Please design the removable left cheek of a robot's shoulder fork. It carries the free side of the upper arm, whose drive sits in the other cheek.

Datum: the shoulder axis, with y measured outward from the arm's middle. The turret offers an upright flat at y = 56, from 150 to 111 mm below the axis. It is about 150 mm wide, is centred 50 mm behind the axis, and has a 64 mm wide cable window in its middle. A ledge runs out at its foot. The arm turns at y = 54.

The bearing is 100 × 116 × 8 mm and starts at y = 56. A motor's tail comes through it to y = 90. A moulded cover closes the cheek on a flat at y = 80. A 15 mm cable bundle and one earth wire must be held here.

Hitting the arm's end stop throws an estimated 7 kN on the bearing. Splashes reach the outside. 600 a year. It must come off for service without prying.

This is an open, ribless shape with bosses, so I sand cast it in A356, mill both faces and paint it.

It fills the 24 mm from y = 56 to 80. An 18 mm deep pocket leaves a 6 mm wall and a rim for the cover. The bearing is bonded in a 116 mm seat, 8 mm deep, against a 3 mm step. The middle stays open for the motor's tail. A 56 × 26 mm window continues the cable way, and cast pads carry the clip and the earth screw.

Four M5 screws hold the foot. Two 5 mm dowels place it, one in a round hole and one in a slot, so their spacing need not match exactly. At about 7 kN a screw and 0.15 friction the joint grips with 4.2 kN, less than the shock, which also twists the foot. The dowels must take the rest: a weak spot, and as drawn they can't. At the rear stop the shock passes about 100 mm from the foot's middle and twists it with 700 N m. The screws hold at most 220 N m of that, so the front dowel gets about 9 kN. On its 5 × 5 mm of casting that is 360 MPa, where A356 in the T6 temper yields near 200. Before the part is made, both must become 10 × 18 mm dowels, 9 mm deep in each casting, and the cheek's 6 mm wall must grow to 9 mm round them. Their round holes are reamed through it into the turret, with a mandrel in the seats of both cheeks to line them up and the two castings screwed together. Even without the screws' grip, the front one then bears 12 kN at about 130 MPa. The joint is still to be tested.

Two M4 jacking threads push the cheek off. The foot stops 1 mm above the ledge, and sealant fills that seam.

The model, in CadQuery:

```python
"""Turret support.

x runs ahead from the turret's axis and z up from the floor, so the shoulder axis lies at x = 50, z = 375; y is as in the brief. A spot is (x, z).
"""

import math
import cadquery as cq


def polar(radius, angle, centre=(0, 0)):
    return centre[0] + radius * math.cos(math.radians(angle)), centre[1] + radius * math.sin(math.radians(angle))


def four_corners(a, b, centre=(0, 0)):
    return [(centre[0] + i * a, centre[1] + j * b) for i, j in ((1, 1), (-1, 1), (-1, -1), (1, -1))]


SHOULDER_HEIGHT, SHOULDER_AHEAD = 375, 50
SHOULDER = (SHOULDER_AHEAD, SHOULDER_HEIGHT)
DRAFT = 1.5  # on cast and moulded faces
STOCK = 2  # machining stock on castings
LEAD_IN = 0.5  # chamfer on seats and spigots
BOND = 0.025  # on the diameter of a bearing's seat or journal: room for retaining compound
FLOAT = 0.5  # left between two faces that must not meet
SEAM = 1  # between a side support's cast edge and the casting beside it; filled with sealant
PITCH = {4: 0.7}
CLEARANCE = {5: 5.5}
COUNTERBORE = {5: 9.5}
DRILL_POINT = 0.364  # depth of a 140 degree point over its radius
REAM_STOCK = 0.1
LEDGE, CHEEK_RIM = 0.5, 6  # a cover stands this far inside its seat; width of the seat round a cheek's pocket
COVER_BOSS = {4: 12}  # the boss round a cover's screw
NOTCH, NOTCH_DEPTH = 4, 2  # each joint has a pair of zero notches, and is mastered with a key that enters both
DOWEL_SLIDE = 0.5  # a dowel that only clocks a piece stands in a slot, which is this much longer each way
HEAD_BOSS = 3  # a cast boss under a screw's head is this much wider than its spot face
BEARING_D, BEARING_WIDTH = 116, 8
CLIP_WIDTH, CLIP_EAR = 10, 6  # rubber-lined P-clips, DIN 3016; the screw stands CLIP_EAR beyond the bore
TURRET_TILT = 60  # its sections stand across a line through the shoulder at this angle
TURRET_ROWS = [(-215, -113, 34, 108, 3.4), (-170, -115, 52, 108, 3.4), (-127, -105, 70, 108, 3.8), (-75, -81, 77, 108, 4.5), (-35, -71, 76, 108, 5), (0, -68, 74, 108, 5)]
TURRET_SEAT = 80
TURRET_GAP = 56
SLOT_FLOOR = 264
TURRET_FLOOR = 225
TURRET_WINDOW = 32
CHEEK_POCKET = 18
ZERO_2 = (63, 78)  # the notch in the support begins and ends at these radii
TURRET_COVER_SPOTS = [(9, 417), (91.5, 416.5), (-37, 350), (78, 304)]
SCREW_SEAT, SCREW_SPOTS = 63, four_corners(52, 9, (0, 246))
DOWEL_D, DOWEL_LENGTH = 5, 10
TURRET_DOWELS, TURRET_JACKS = [(-42, 246), (42, 246)], [(-52, 246), (52, 246)]
CLIP_BORE, CLIP_SPOT, CLIP_LEVEL = 15, (43.6, 266.8), 68
CLIP_SCREW = polar(CLIP_BORE / 2 + CLIP_EAR, 65, CLIP_SPOT)
TURRET_EARTH, EARTH_LEVEL = (60, 305), CLIP_LEVEL + 1
TURRET_FRAME = cq.Location((SHOULDER_AHEAD, 0, SHOULDER_HEIGHT), (0, 1, 0), -TURRET_TILT)


def rod(d, start, end, spot, draft):
    """A round bar along y, d across at start; it widens toward end."""
    length = abs(end - start)
    return cq.Solid.makeCone(
        d / 2,
        d / 2 + length * math.tan(math.radians(draft)),
        length,
        cq.Vector(spot[0], start, spot[1]),
        cq.Vector(0, math.copysign(1, end - start), 0),
    )


def turned(corners, spots):
    """An outline of (radius, y) swept round an axis along y at each spot."""
    tool = cq.Workplane("XY").polyline(corners).close().revolve(360, (0, 0, 0), (0, 1, 0)).val()
    return cq.Compound.makeCompound([tool.moved(cq.Location((x, 0, z))) for x, z in spots])


def tapped(level, way, depth, spots, through=False):
    """M4 threads that run from level toward +y or -y."""
    r, core = 2, (4 - PITCH[4]) / 2
    end = depth + 2 * PITCH[4]
    threaded, drilled = (end, end + 2 * PITCH[4]) if through else (depth, end)
    shape = [(0, -0.01), (r, -0.01), (r, threaded), (core, threaded), (core, drilled), (0, drilled + core * DRILL_POINT)]
    return turned([(a, level + way * b) for a, b in shape], spots)


def quarter(x, mid, reach, wide, fullness, lean):
    """A quarter of a section at x, from the parting (y = 0, z = mid + reach) to the crown (y = wide, z = mid). Fullness 2 is an ellipse, 6 nearly square."""
    slim = math.copysign(min(math.tan(math.radians(lean)) * abs(wide), 0.6 * abs(reach)), reach)
    fine = []
    for k in range(300):
        t = k * math.pi / 600
        rise = math.sin(t) ** (2 / fullness)
        fine.append(cq.Vector(x, wide * rise, mid + (reach - slim * rise) * math.cos(t) ** (2 / fullness)))
    fine.append(cq.Vector(x, wide, mid))
    run = [0]
    for a, b in zip(fine, fine[1:]):
        run.append(run[-1] + (b - a).Length)
    points = [fine[0]]
    for k in range(1, 8):
        s = run[-1] * k / 8
        i = sum(r <= s for r in run) - 1
        points.append(fine[i] + (fine[i + 1] - fine[i]) * ((s - run[i]) / (run[i + 1] - run[i])))
    points.append(fine[-1])
    ways = [way.normalized() * (run[-1] / 8) for way in (cq.Vector(0, wide, -slim), cq.Vector(0, 0, -reach))]
    return cq.Edge.makeSpline(points, tangents=ways, parameters=list(range(9)), scale=False)


def row_at(rows, x):
    """The row at x, on curves that pass through the given rows, run level at both ends and never overshoot."""
    rates = [[(v - u) / (b[0] - a[0]) for u, v in zip(a, b)] for a, b in zip(rows, rows[1:])]
    slopes = [[0] * 5, *([2 * p * q / (p + q) if p * q > 0 else 0 for p, q in zip(a, b)] for a, b in zip(rates, rates[1:])), [0] * 5]
    k = min(max(sum(r[0] <= x for r in rows) - 1, 0), len(rows) - 2)
    h = rows[k + 1][0] - rows[k][0]
    t = (x - rows[k][0]) / h
    weights = ((1 + 2 * t) * (1 - t) ** 2, t * t * (3 - 2 * t), t * (1 - t) ** 2 * h, t * t * (t - 1) * h)
    return (x, *(sum(w * v for w, v in zip(weights, values)) for values in list(zip(rows[k], rows[k + 1], slopes[k], slopes[k + 1]))[1:]))


def barrel(edge, centre):
    """The face that a quarter of a section sweeps in half a turn about y."""
    start, crown = edge.startPoint(), edge.endPoint()
    foot = cq.Vector(centre.x, start.y, centre.z)
    profile = cq.Wire.assembleEdges([edge, cq.Edge.makeLine(crown, foot), cq.Edge.makeLine(foot, start)])
    solid = cq.Solid.revolve(profile, [], 180, centre, centre + cq.Vector(0, 1, 0))
    return [f for f in solid.Faces() if f.geomType() != "PLANE"]


def hull(rows, lean=DRAFT, half=False):
    """A smooth solid along x through rows (x, z0, z1, half width, fullness), up to x = 0. It is cut square at its start and ends in half a barrel about y. half keeps y > 0."""
    count = max(round((rows[-1][0] - rows[0][0]) / 14), 6)
    laid = [row_at(rows, rows[0][0] + (rows[-1][0] - rows[0][0]) * k / count) for k in range(count + 1)]
    signs = ((1, 1), (-1, 1)) if half else ((1, 1), (-1, 1), (-1, -1), (1, -1))
    sections = [[quarter(x, (z0 + z1) / 2, a * (z1 - z0) / 2, b * wide, fullness, lean) for a, b in signs] for x, z0, z1, wide, fullness in laid]
    wires = []
    for edges in sections:
        closing = [cq.Edge.makeLine(edges[0].startPoint(), edges[1].startPoint())] if half else []
        wires.append(cq.Wire.assembleEdges(edges + closing))

    # the barrel takes the place of the loft's last end
    faces = [f for f in cq.Solid.makeLoft(wires).Faces() if f.Center().x < -1 and (not half or f.Center().y > 1)]
    centre = cq.Vector(laid[-1][0], 0, (laid[-1][1] + laid[-1][2]) / 2)
    for edge in sections[-1][::3]:
        faces += barrel(edge, centre)
    if half:
        parting = [e for f in faces for e in f.Edges() if abs(e.positionAt(0.5).y) < 1e-4]
        faces.append(cq.Face.makeFromWires(cq.Wire.assembleEdges(parting)))
    return cq.Solid.makeSolid(cq.Shell.makeShell(faces))


def turret_support_pocket():
    """It runs out at the support's foot."""
    lift, floor = STOCK + 1, TURRET_SEAT - CHEEK_POCKET
    rows = []
    for x, z0, z1, wide, n in TURRET_ROWS:
        reach = ((z1 - z0) / 2 - TURRET_SEAT * math.tan(math.radians(DRAFT))) * (1 - (TURRET_SEAT / wide) ** n) ** (1 / n) - LEDGE - CHEEK_RIM
        rows.append((x, (z0 + z1) / 2 - reach, (z0 + z1) / 2 + reach, CHEEK_POCKET + lift, 6))
    pocket = hull(rows, lean=5, half=True).mirror("XZ").moved(cq.Location((0, TURRET_SEAT + lift, 0)) * TURRET_FRAME)

    bosses = [rod(COVER_BOSS[4] + 1, TURRET_SEAT + lift + 1, floor - 1, spot, 2 * DRAFT) for spot in TURRET_COVER_SPOTS]
    bosses.append(rod(BEARING_D + 8, floor + 6, TURRET_GAP - STOCK, SHOULDER, 20))
    # The cast pad under a P-clip and its screw.
    middle = [(a + b) / 2 for a, b in zip(CLIP_SPOT, CLIP_SCREW)]
    bosses.append(rod(CLIP_BORE / 2 + CLIP_EAR + CLIP_WIDTH + 2, CLIP_LEVEL, floor - 1, middle, 20))
    bosses.append(rod(COVER_BOSS[4], EARTH_LEVEL, floor - 1, TURRET_EARTH, 20))
    bosses += [rod(2 * DOWEL_D, TURRET_GAP + DOWEL_LENGTH / 2 + 4.5, floor - 1, spot, 10) for spot in TURRET_DOWELS]
    # They carry the stock for the seats of a side support's screws, in its pocket
    bosses += [rod(COUNTERBORE[5] + HEAD_BOSS, SCREW_SEAT + STOCK, floor - 1, spot, 10) for spot in SCREW_SPOTS]
    return pocket.cut(*bosses)


inner, outer = TURRET_GAP - STOCK, TURRET_SEAT + STOCK

# the hull between the inner face and the cover seat, above the drafted foot
foot = [(y, TURRET_FLOOR + SEAM + (y - inner) * math.tan(math.radians(DRAFT))) for y in (TURRET_GAP, TURRET_SEAT)]
slab = cq.Workplane("YZ").polyline([*foot, (TURRET_SEAT, 500), (TURRET_GAP, 500)]).close().extrude(300, both=True)
support = cq.Workplane(obj=hull(TURRET_ROWS).moved(TURRET_FRAME)).intersect(slab)
support = support.cut(turret_support_pocket())

# cast bore, with lugs for two of the cover's screws
lugs = [rod(COVER_BOSS[4] + 1, outer, inner, spot, 2 * DRAFT) for spot in TURRET_COVER_SPOTS[:2]]
support = support.cut(rod(BEARING_D - 8, inner - 1, outer + 1, SHOULDER, DRAFT).cut(*lugs))

# window
window = (
    cq.Workplane(cq.Plane(origin=(0, inner - 1, (TURRET_FLOOR + SLOT_FLOOR) / 2 + 1), xDir=(1, 0, 0), normal=(0, 1, 0)))
    .placeSketch(cq.Sketch().rect(2 * TURRET_WINDOW - 8, SLOT_FLOOR - TURRET_FLOOR - 13).vertices().fillet(8))
    .extrude(outer - inner + 2, taper=-DRAFT)
)
support = support.cut(window)

# bearing seat and room for the hub
r, end = (BEARING_D + BOND) / 2, TURRET_GAP + BEARING_WIDTH
support = support.cut(turned([
    (0, TURRET_GAP - 0.01), (r + LEAD_IN, TURRET_GAP - 0.01), (r + LEAD_IN, TURRET_GAP), (r, TURRET_GAP + LEAD_IN),
    (r, end), (BEARING_D / 2 - 3, end), (BEARING_D / 2 - 3, end + 1.5), (0, end + 1.5),
], [SHOULDER]))

# zero notch
inner_face = cq.Workplane("XZ", origin=(0, TURRET_GAP, 0))
support = support.cut(
    inner_face.center(SHOULDER_AHEAD, SHOULDER_HEIGHT + sum(ZERO_2) / 2)
    .slot2D(ZERO_2[1] - ZERO_2[0] + NOTCH, NOTCH, 90)
    .extrude(-NOTCH_DEPTH)
)

# dowels: the last one only clocks the piece, in a slot that points at the first
r, core, depth = DOWEL_D / 2, DOWEL_D / 2 - REAM_STOCK, DOWEL_LENGTH / 2 + 0.2
reamed = [(0, -0.01), (r, -0.01), (r, depth), (core, depth), (core, depth + 1), (0, depth + 1 + core * DRILL_POINT)]
support = support.cut(turned([(a, TURRET_GAP + b) for a, b in reamed], TURRET_DOWELS[:1]))
support = support.cut(
    inner_face.center(*TURRET_DOWELS[1]).slot2D(DOWEL_D + 2 * DOWEL_SLIDE, DOWEL_D).extrude(-(depth + FLOAT))
)

# support screws and the seats of their heads
support = support.cut(inner_face.pushPoints(SCREW_SPOTS).circle(CLEARANCE[5] / 2).extrude(-(SCREW_SEAT - TURRET_GAP + 0.5)))
support = support.cut(
    cq.Workplane("XZ", origin=(0, TURRET_SEAT + 0.01, 0))
    .pushPoints(SCREW_SPOTS)
    .circle(COUNTERBORE[5] / 2)
    .extrude(TURRET_SEAT + 0.01 - SCREW_SEAT)
)

# threads: jacking, cover, clip and earth
support = support.cut(tapped(TURRET_GAP, 1, 10, TURRET_JACKS, through=True))
support = support.cut(tapped(TURRET_SEAT, -1, 7.4, TURRET_COVER_SPOTS))
support = support.cut(tapped(CLIP_LEVEL, -1, 7.4, [CLIP_SCREW]))
support = support.cut(tapped(EARTH_LEVEL, -1, 6.4, [TURRET_EARTH]))

result = support
```
